A sample deck's vertical axis hangs from a sideways carriage by this bracket, which must carry 50 N acting 182 mm in front of the carriage. From the centre of the carriage's top mounting face, its M3 screws lie ±10 mm across and ±12.5 mm fore and aft; the lift axis needs an upright face 44 mm ahead, with M3 rail screws on the centreline 39.3 and 79.3 mm down, and M4 screws for motor mount and end block ±26.5 mm across, 9.8 and 108.8 mm down. A cable anchor takes an M3 screw 57.7 mm behind and 23 mm to the right, a home sensor on the upright face takes one 24.8 mm down and 21 mm to the left, the instrument's floor passes 120.8 mm below, and one is needed for each of 400 instruments a year.

Two faces at a right angle have to carry a rail true, and both need threads or screw seats. One bent piece of 4.76 mm S235 gives this without a welded corner.

The worst section crosses the carriage's front screw holes. There the moment is 50 × 169.5 = 8,475 N mm on a modulus of 231 mm³, or 37 MPa, well below the steel's 235 MPa yield.

The bracket is 68 mm wide, enough for the motor mount's 53 mm screw spacing. The upright ends 5 mm above the floor, and the top runs 75 mm back to carry the cable anchor. The upper M4 holes end only 3 mm from the bend, so holes are drilled and tapped in a jig after bending. Zinc plating follows.

The model, in build123d:

```python
"""Lift bracket, drawn where it stands in the instrument: x to the right, y to the back, z up from the bench.
The centre of the carriage's top mounting face lies at (172, 222, 192.76)."""

import math
from build123d import *

UP, DOWN, FRONT, BACK, LEFT, RIGHT = (0, 0, 1), (0, 0, -1), (0, -1, 0), (0, 1, 0), (-1, 0, 0), (1, 0, 0)
CUT = Mode.SUBTRACT
THIN, SHEET, PANEL, GAUGE, PLATE = 1.21, 1.52, 1.9, 3.04, 4.76  # stock thicknesses
HALF = 370
REAR = 368.5
FLOOR = 72
SILL = 262
WALL, WALL_BACK = 90, 96.35  # the bulkhead's faces
LINER_X, RISER = (-82, 290), 20  # the wet bay's walls, and the laser supply's height over the floor
COLUMN_X = -165
BOW_Y = 5200  # the front is bowed about an upright axis here
NOSE = (-162, 341)
SPLIT = -40
WINDOW_X = {-1: (-152, SPLIT - 1), 1: (SPLIT + 1, 284)}
REED_Z = 793
HINGE_X = 360.5
HINGE_Y = -18
HINGE_Z = (440, 722)
BUTTONS = {"Power button": (-300, 153), "Tray button": (-203, 153), "Light key": (335, 223)}
LAMP_Z = (140, 153, 166)
SWITCH_Y = -135
PCB = 1.6
PANEL_HOLES, KEY_HOLES = [(x, y) for x in (-70, 70) for y in (-16, 16)], [(-22, 0), (22, 0)]
CONTROL_HOLES = [(x, y) for x in (-95, 0, 95) for y in (-75, 75)] + [(-95, 0), (95, 0)]
FILTER_X = 170
FILTER_Z = 300
ARRAY_Y, CELL_X, CELL_Z = 40, 53, 447
TIP_X = 125
DECK_X = 172
DECK_Z = 264
CARRIAGE = 42
SCREW_Z = 28
BLOCK_TOP = 58
HOME = 2
TRAVEL = {"Y": 162, "X": 98, "Z": 47, "Pump": 15}
RIDE = HOME + CARRIAGE / 2
BRIDGE_Y, BRIDGE_Z, IDLER_X, LIFT_Y = 222, FLOOR + BLOCK_TOP, 265, 178
LIFT_Z = BRIDGE_Z + PLATE + BLOCK_TOP
PUMP_X = -61
BLOCK_Y = (25, 55)
BLOCK_Z = (412, 469)
VALVE_X = -82
LOWER_Z = (313, 348)
BOTTLE_X = -140
BOTTLE_Z = 280
PIVOT_Z = 360
COIL_Z = 49
SLANT = math.sqrt(0.5)
OVEN_X = (20, 285)
OVEN_Y = 28
SPREADER_Y = 54
SPREADER_BACK = SPREADER_Y + GAUGE
LATCH = (46, 572)
PELTIER = (170, 627)
SINK_Y = 97
FAN_HOLE = 35.75
DISC = 0.6
BENCH_X = (CELL_X - 16, CELL_X + 16)
BENCH_Y = (17, 184)
BEAM_Y = WALL_BACK + 55
LASER_X = -185
LASER_Z = 650
FOLD_OFFSET = 5.5


def at(x, y, z, way=UP, across=None):
    """A place whose z axis points along way."""
    return Plane((x, y, z), x_dir=across or (BACK if way[0] else RIGHT), z_dir=way).location


def grid(xs, ys, zs, way=UP):
    return [at(x, y, z, way) for x in xs for y in ys for z in zs]


def on(bases, places):
    return [base * place for base in bases for place in places]


def sunk(places, depth):
    return on(places, [Pos(0, 0, -depth)])


def front(x):
    """y of the bowed lower front."""
    return BOW_Y - math.sqrt((BOW_Y - NOSE[0]) ** 2 - x * x)


AXES = {"Y": at(0, BRIDGE_Y + RIDE, FLOOR, UP, FRONT), "X": at(DECK_X + RIDE, BRIDGE_Y, BRIDGE_Z + PLATE, UP, LEFT),
        "Z": at(DECK_X, LIFT_Y, 178, FRONT, DOWN), "Pump": at(PUMP_X, WALL, 546, FRONT, DOWN)}
RAILS = {**AXES, "Idler": Pos(IDLER_X, 0) * AXES["Y"]}
RIDERS = {name: place * Pos(RIDE, 0) for name, place in RAILS.items()}
HINGES = {s: [at(s * HINGE_X, HINGE_Y, z, (0, 0, -s), (-s, 0, 0)) for z in HINGE_Z] for s in (-1, 1)}
LEAVES = {s: on([Pos(0, 0, 14)], HINGES[s]) for s in (-1, 1)}
SWITCHES = {name: at(x, SWITCH_Y, z, FRONT) for name, (x, z) in BUTTONS.items()}
PANEL_AT, KEY_AT = at(-251.5, SWITCH_Y + PCB, LAMP_Z[1], FRONT), SWITCHES["Light key"] * Pos(0, 0, -PCB)
CONTROL_AT = at(-230, WALL_BACK + 10, 450, BACK, LEFT)
INLET = at(-120, REAR + SHEET, 170, BACK, LEFT)
SUPPLY, LASER_SUPPLY, HV_MODULE = at(LINER_X[0] - SHEET, 250, 260, LEFT, FRONT), at(-255, 210, FLOOR + RISER), at(215, WALL_BACK, 480, BACK, LEFT)
LASER, SHUTTER = at(LASER_X, WALL_BACK, LASER_Z, BACK), at(3.3, WALL_BACK, LASER_Z, BACK)
EARTHS = [*[at(x, y, FLOOR, UP, way) for x, y, way in ((-200, 340, RIGHT), (-116, 330, FRONT), (-160, 330, FRONT), (318, 170, FRONT), (318, 295, BACK))],
          at(318, WALL_BACK, 150, BACK, DOWN), at(262, WALL_BACK, 562, BACK, LEFT), at(318, REAR - 2, 150, FRONT, DOWN)]
OVEN_EARTH = at(176, SPREADER_BACK, 564, BACK)
ANGLES = grid((-200, 310), [WALL], [FLOOR])
BLOWERS = [at(218, SPREADER_Y, 402, FRONT), at(88, SPREADER_Y, 682, FRONT, UP)]
SINK_AT, CUTOUT, PROBE = at(PELTIER[0], SINK_Y, PELTIER[1], BACK), at(150, SPREADER_BACK, 572, BACK), at(195, SPREADER_BACK, 580, BACK)
BARREL = at(CELL_X, BENCH_Y[1], CELL_Z, BACK)
FOLD = at(CELL_X, BEAM_Y, LASER_Z, (-SLANT, 0, -SLANT))
FOLD_BLOCK = at(CELL_X - FOLD_OFFSET, WALL_BACK, LASER_Z - FOLD_OFFSET)
GLANDS = [at(PUMP_X, ARRAY_Y, BLOCK_Z[1]), at(VALVE_X, ARRAY_Y, LOWER_Z[1])]
BLOCK_PINS = [at(x, BLOCK_Y[0], z, FRONT) for x, z in ((-80, 439), (-36, 429), (-108, 321), (-56, 321))]
TIES = {
    **{name: at(x, WALL_BACK, z, BACK, way) for name, x, z, way in (
        ("s1", -215, 325, DOWN), ("p1", -250, 325, DOWN), ("a1", -183, 310, DOWN), ("a2", -125, 170, DOWN), ("m1", -150, 553, RIGHT),
        ("v1", -116, 385, DOWN), ("o1", -85, 515, RIGHT), ("o2", 0, 566, RIGHT), ("o3", 62, 566, RIGHT), ("o4", 135, 534, RIGHT), ("o5", 292, 490, DOWN),
        ("d1", -80, 468, RIGHT), ("d2", 10, 346, RIGHT), ("d3", 100, 400, UP), ("d4", 270, 370, RIGHT), ("l1", -250, 553, UP), ("l2", -20, 598, RIGHT), ("l3", -20, 735, UP))},
    **{name: at(x, y, z, UP, way) for name, x, y, z, way in (
        ("p2", -250, 10, FLOOR, FRONT), ("p3", -130, -100, FLOOR, RIGHT), ("p4", 80, -100, FLOOR, RIGHT), ("p5", 270, -100, FLOOR, RIGHT),
        ("n1", -138, 262, FLOOR, FRONT), ("y1", -43, 180, FLOOR, BACK), ("a3", -66, 180, FLOOR, BACK), ("b1", -5, 285, BRIDGE_Z + PLATE, FRONT), ("b2", 75, 263, BRIDGE_Z + PLATE, RIGHT),
        ("b3", 135, 286, BRIDGE_Z + PLATE, RIGHT), ("b4", 145, 263, BRIDGE_Z + PLATE, RIGHT), ("z1", 195, 286, LIFT_Z + PLATE, LEFT), ("z2", 148, 215, LIFT_Z + PLATE, FRONT))},
    "u1": at(PANEL - HALF, 235, 400, RIGHT, UP), "u2": at(PANEL - HALF, 190, 400, RIGHT, UP), "k1": at(DECK_X + 12, 224, 278, BACK, DOWN),
}
ANCHORS = {"Floor": ("a3", "n1"), "Bridge": ("b1", "b3"), "Lift bracket": ("z1",)}  # the mounts of the travelling loops and the mains lead are also screwed down
MOTOR_HOLES = grid([-4], (-15.5, 15.5), (SCREW_Z - 15.5, SCREW_Z + 15.5), RIGHT)  # NEMA 17
EAR_HOLES, NUT_HOLES = grid([-5], (-26.5, 26.5), [6]), grid([-17.5], [0], (SCREW_Z - 8, SCREW_Z + 8), LEFT)
RIDER_HOLES, SENSOR_HOLE = grid((-10, 10), (-12.5, 12.5), [BLOCK_TOP]), [at(10, -21, 7.5)]
BRACKET_HOLES, LEAF_HOLES = grid([26.5], [13], (-21, 21), FRONT), grid((22, 35), [-8], [0], BACK)
ANGLE_HOLES = grid((-10, 10), [-25], [GAUGE]) + grid((-10, 10), [-GAUGE], [25], FRONT)
GLAND_HOLES, BLOWER_HOLES = [at(5.5, -5.5, 3), at(-5.5, 5.5, 3)], [at(-23, 14, 15), at(23, -14, 15)]
SUPPLY_HOLES, LASER_SUPPLY_HOLES = grid((-75, 75), (-25, 25), [-SHEET], DOWN), grid((-55, 55), (-100, 100), [2])
LASER_HOLES, HV_HOLES, SHUTTER_HOLES = grid((-130, 130), (-66, 66), [6]), grid((-55, 55), (-25, 25), [2]), grid([0], (-22, 22), [2])
EXHAUST_HOLES = grid((-52.5, 52.5), (-52.5, 52.5), [158 + PANEL])


def rail_holes(travel):
    count = int((CARRIAGE + travel - 12) // 40) + 1
    return [at((CARRIAGE + travel) / 2 + 40 * (i - (count - 1) / 2), 0, 5.5) for i in range(count)]


def far_end(axis):
    return AXES[axis] * Pos(CARRIAGE + TRAVEL[axis] + 10, 0)


FIX = {
    "sides": ("Button screw M4x6", grid((-345, 345), (20, 70, 345), [FLOOR + PANEL])),
    "angles": ("Button screw M4x8", on(ANGLES, ANGLE_HOLES)),
    "liner": ("Button screw M4x6", grid((LINER_X[0] - 11.5, LINER_X[1] + 11.5), (165, 285), [FLOOR + SHEET])),
    **{f"{host} anchors": ("Button screw M3x6", [TIES[name] * Pos(0, 6.3, 1.5) for name in names]) for host, names in ANCHORS.items()},
    "column": ("Button screw M4x12", grid([-335], [-SHEET], (325, 578, 765), FRONT)),
    "post": ("Button screw M4x12", grid([335], [0], (325, 578, 765), FRONT)),
    "pillars": ("Button screw M4x16", grid((-335, 335), [WALL_BACK], (325, 578, 765), BACK)),
    "column back": ("Cap screw M3x10", grid([COLUMN_X - 13], [WALL_BACK], (290, 560, 750), BACK)),
    "top": ("Button screw M4x6", grid((-335, 335), [-SHEET], [REED_Z], FRONT) + grid((-335, 335), [REAR + SHEET], [REED_Z], BACK)),
    "rear panel": ("Button screw M4x6", grid((-345, 345), [REAR + SHEET], (95, 230), BACK)),
    "rear cover": ("Button screw M4x6", grid((-345, 345), [REAR + SHEET], (275, 515, 755), BACK)),
    "filter": ("Button screw M3x6", grid((FILTER_X - 80, FILTER_X + 80), [REAR + SHEET + THIN], [FILTER_Z - 14], BACK)),
    "shelf": ("Button screw M4x6", grid((-290, -180, -50), [WALL - SHEET], [SILL - 32], FRONT)),
    "fascia": ("Button screw M4x8", grid((-350, 350), [PANEL], (100, 190), BACK)),
    "brackets": ("Button screw M4x12", on(HINGES[-1] + HINGES[1], BRACKET_HOLES)),
    **{f"leaves {s}": ("Cap screw M4x12", on(LEAVES[s], LEAF_HOLES)) for s in (-1, 1)},
    **{f"grip {s}": ("Button screw M3x6", [at(x, front(x) + 7, 274, BACK) for x in (WINDOW_X[s][0] + 22, WINDOW_X[s][1] - 22)]) for s in (-1, 1)},
    "switch boards": ("Button screw M3x6", [PANEL_AT * at(x, y, 0, DOWN) for x, y in PANEL_HOLES] + [KEY_AT * at(x, y, 0, DOWN) for x, y in KEY_HOLES]),
    "control board": ("Button screw M3x6", [CONTROL_AT * at(x, y, PCB) for x, y in CONTROL_HOLES]),
    "inlet": ("Button screw M3x8", on([INLET], grid((-20, 20), [0], [3]))),
    "earth": ("Earth stud M4x12", on(EARTHS[:5], [at(0, 0, -PLATE, DOWN)])),
    "bulkhead earth": ("Earth stud M4x12", on(EARTHS[5:7], [at(0, 0, WALL - WALL_BACK, DOWN)])),
    "panel earth": ("Earth stud M4x12", [EARTHS[7] * at(0, 0, -2 - SHEET, DOWN)]),
    "oven earth": ("Button screw M4x6", sunk([OVEN_EARTH], -0.8)),
    "supply": ("Button screw M4x6", on([SUPPLY], SUPPLY_HOLES)),
    "laser supply": ("Button screw M4x8", on([LASER_SUPPLY], LASER_SUPPLY_HOLES)),
    "hv module": ("Button screw M4x8", on([HV_MODULE], HV_HOLES)),
    "laser": ("Cap screw M4x12", on([LASER], LASER_HOLES)),
    "exhaust": ("Cap screw M4x50", on([LASER], EXHAUST_HOLES)),
    "shutter": ("Button screw M4x8", on([SHUTTER], SHUTTER_HOLES)),
    "mirror housing": ("Button screw M4x16", [FOLD_BLOCK * at(11 * s, WALL - WALL_BACK, -11 * s, FRONT) for s in (-1, 1)]),
    "mirror plate": ("Cap screw M3x12", [FOLD * Rot(0, 0, 120 * k) * at(15.5, 0, -2 - PLATE, DOWN) for k in range(3)]),  # they tip and tilt it on its O-ring
    "bench": ("Button screw M4x16", grid((CELL_X - 8, CELL_X + 8), [WALL_BACK + 10], (CELL_Z - 85, CELL_Z + 85), BACK)),
    "bench lid": ("Button screw M3x6", grid([BENCH_X[0] - SHEET], (62, 128), (CELL_Z - 42, CELL_Z + 42), LEFT)),
    "barrel": ("Cap screw M4x12", on([BARREL], grid([0], (-20, 20), [5]))),
    "block covers": ("Cap screw M3x25", grid(OVEN_X[:1], [22], [CELL_Z + z for z in (-69, -50, 50, 69)], LEFT)),
    **{f"{a} rail": ("Cap screw M3x10", on([RAILS[a]], rail_holes(TRAVEL.get(a, TRAVEL["Y"])))) for a in RAILS},
    **{f"{a} motor": ("Cap screw M3x10", on([AXES[a]], MOTOR_HOLES)) for a in AXES},
    **{f"{a} ears": ("Cap screw M4x12", on([AXES[a], far_end(a)], EAR_HOLES)) for a in AXES},
    **{f"{a} sensor": ("Cap screw M3x12", on([AXES[a]], SENSOR_HOLE)) for a in AXES},
    **{f"{a} nut": ("Cap screw M3x10", on([RIDERS[a]], NUT_HOLES)) for a in AXES},
    **{f"{a} rider": ("Cap screw M3x50", sunk(on([RIDERS[a]], RIDER_HOLES), -PLATE)) for a in ("Y", "Idler", "X", "Z")},
    "Pump rider": ("Cap screw M3x45", on([RIDERS["Pump"]], RIDER_HOLES)),
    "deck": ("Cap screw M4x12", grid((DECK_X - 22, DECK_X + 22), (45, 92), [DECK_Z - PLATE], DOWN)),
    "pump gland": ("Cap screw M3x10", on(GLANDS[:1], GLAND_HOLES)),
    "valve gland": ("Cap screw M3x10", on(GLANDS[1:], GLAND_HOLES)),
    "blocks": ("Button screw M4x8", BLOCK_PINS),
    "block pins": ("Button screw M4x12", on(BLOCK_PINS, [at(0, 0, BLOCK_Y[0] - WALL_BACK, DOWN)])),
    "lever post": ("Cap screw M3x12", grid((VALVE_X - 5, VALVE_X + 5), [WALL_BACK], [PIVOT_Z + 16], BACK)),
    "solenoid": ("Button screw M4x10", grid([VALVE_X], [WALL], (PIVOT_Z + COIL_Z - 14, PIVOT_Z + COIL_Z + 14), FRONT)),
    "bottle holder": ("Button screw M4x16", grid((BOTTLE_X - 10, BOTTLE_X + 10), [WALL_BACK], [BOTTLE_Z + 10], BACK)),
    "pump cover": ("Button screw M3x6", grid((-130, -18), [WALL - THIN], (482, 588), FRONT)),
    "tray bracket": ("Button screw M3x6", grid((-28, 2), [WALL - THIN], [372], FRONT)),
    "oven": ("Cap screw M4x12", [at(x, WALL - 6, z, FRONT) for x, z in ((30, 738), (274, 738), (30, 343), (274, 343))]),
    "spreader": ("Button screw M4x8", [at(x, SPREADER_BACK, z, BACK) for x, z in ((254, 420), (254, 660), (160, 727), (96, 500))]),
    "heat block": ("Cap screw M3x10", on([SINK_AT], grid((-15, 15), [0], [SPREADER_Y - SINK_Y], DOWN))),
    "sink": ("Cap screw M4x50", on([SINK_AT], grid((-FAN_HOLE, FAN_HOLE), (-25, 25), [SPREADER_Y - DISC - SINK_Y], DOWN))),  # they clamp the Peltier module, in thermal paste
    "sink fan": ("Cap screw M4x60", on([SINK_AT], grid((-FAN_HOLE, FAN_HOLE), (-FAN_HOLE, FAN_HOLE), [58]))),
    "sensors": ("Button screw M3x6", on([CUTOUT], grid((-12, 12), [0], [1])) + sunk([PROBE], -1)),
    "blowers": ("Cap screw M3x18", on(BLOWERS, BLOWER_HOLES)),
    "fan cover": ("Button screw M3x6", [at(x, OVEN_Y - SHEET, z, FRONT) for x, z in ((46, 668), (98, 725))]),
    "keeper": ("Button screw M3x6", grid([29], [OVEN_Y - SHEET], (LATCH[1] - 12, LATCH[1] + 12), FRONT)),
    "header": ("Thumb screw M3x10", grid((TIP_X - 53, TIP_X + 53), [OVEN_Y - 5], [340], FRONT)),
    "cell door": ("Thumb screw M3x12", [at(CELL_X, BENCH_Y[0] - 8, CELL_Z + 20, FRONT)]),
}
SEATS = {name: places for name, (_, places) in FIX.items()}
CAST_IN = {"fascia": (4, PANEL), "leaves -1": (4, 6), "leaves 1": (4, 6), "deck": (4, PLATE), "spreader": (4, GAUGE), "grip -1": (3, 2.5),
           "grip 1": (3, 2.5), "switch boards": (3, PCB), "fan cover": (3, SHEET), "keeper": (3, SHEET), "header": (3, 5)}
INSERT = {3: 5, 4: 8}
FIX |= {f"{name} inserts": (f"Insert M{m}x{INSERT[m]}", sunk(SEATS[name], depth)) for name, (m, depth) in CAST_IN.items()}
CLINCHED = {"brackets": (4, 5 + PANEL), **dict.fromkeys(("top", "rear panel", "rear cover"), (4, SHEET + PANEL)), "panel earth": (4, SHEET),
            "inlet": (3, 3 + SHEET), "filter": (3, THIN + SHEET), "column back": (3, WALL_BACK - WALL + SHEET)}
FIX |= {f"{name} nuts": (f"Clinch nut M{m}", on(SEATS[name], [at(0, 0, -depth, DOWN)])) for name, (m, depth) in CLINCHED.items()}
BONDED, TOOTHED = ("sides", "top", "rear cover", "liner", "oven earth"), 0.5
FIX |= {name: (FIX[name][0], sunk(SEATS[name], -TOOTHED)) for name in BONDED}


def outline(corners):
    """A face through corners (u, v) or (u, v, radius)."""
    with BuildSketch(mode=Mode.PRIVATE) as sketch:
        Polygon(*[c[:2] for c in corners], align=None)
        for u, v, *radius in corners:
            if any(radius):
                fillet(sketch.vertices().sort_by_distance((u, v, 0))[0], *radius)
    return sketch.face()


def slab(plane, shape, span, mode=Mode.ADD):
    """Extrudes a face or list of corners, drawn on a main plane, between two coordinates."""
    way, face = Vector(*map(abs, plane.z_dir)), outline(shape) if isinstance(shape, list) else shape
    extrude(Pos(way * min(span)) * plane.location * face, max(span) - min(span), dir=way, mode=mode)


def about(middle, size):
    return middle - size / 2, middle + size / 2


def rod(places, d, length, mode=Mode.ADD):
    """Cylinders that stand on the places; with a negative length they hang from them."""
    with Locations(*sunk(places, -length / 2)):
        Cylinder(d / 2, abs(length), mode=mode)


def drill(places, d, depth):
    rod(places, d, -depth, CUT)


def seats(*names):
    return [place for name in names for place in SEATS[name]]


def fold(plane, line, t, span, r=None):
    """Bent sheet that lies to the left of the line, with inside radius r (one thickness, if left out)."""
    r, points = r or t, [Vector(p) for p in line]
    ways = [(b - a).normalized() for a, b in zip(points, points[1:])]
    near, far = [], []
    for p, a, b in zip(points, ways[:1] + ways, ways + ways[-1:]):
        q, turn = p + Vector(-a.Y - b.Y, a.X + b.X) * t / (1 + a.dot(b)), round(a.cross(b).Z, 6)
        near.append((p.X, p.Y, turn and r + t * (turn > 0)))
        far.append((q.X, q.Y, turn and r + t * (turn < 0)))
    slab(plane, near + far[::-1], span)


with BuildPart() as bracket:
    fold(Plane.YZ, [(BRIDGE_Y + 75, LIFT_Z + PLATE), (LIFT_Y, LIFT_Z + PLATE), (LIFT_Y, FLOOR + 5)], PLATE, about(DECK_X, 68))
    drill(seats("X rider"), 3.4, 6)
    drill(seats("Z rail", "Z sensor", "Lift bracket anchors"), 3, 15)
    drill(seats("Z ears"), 4, 15)

result = bracket.part
```
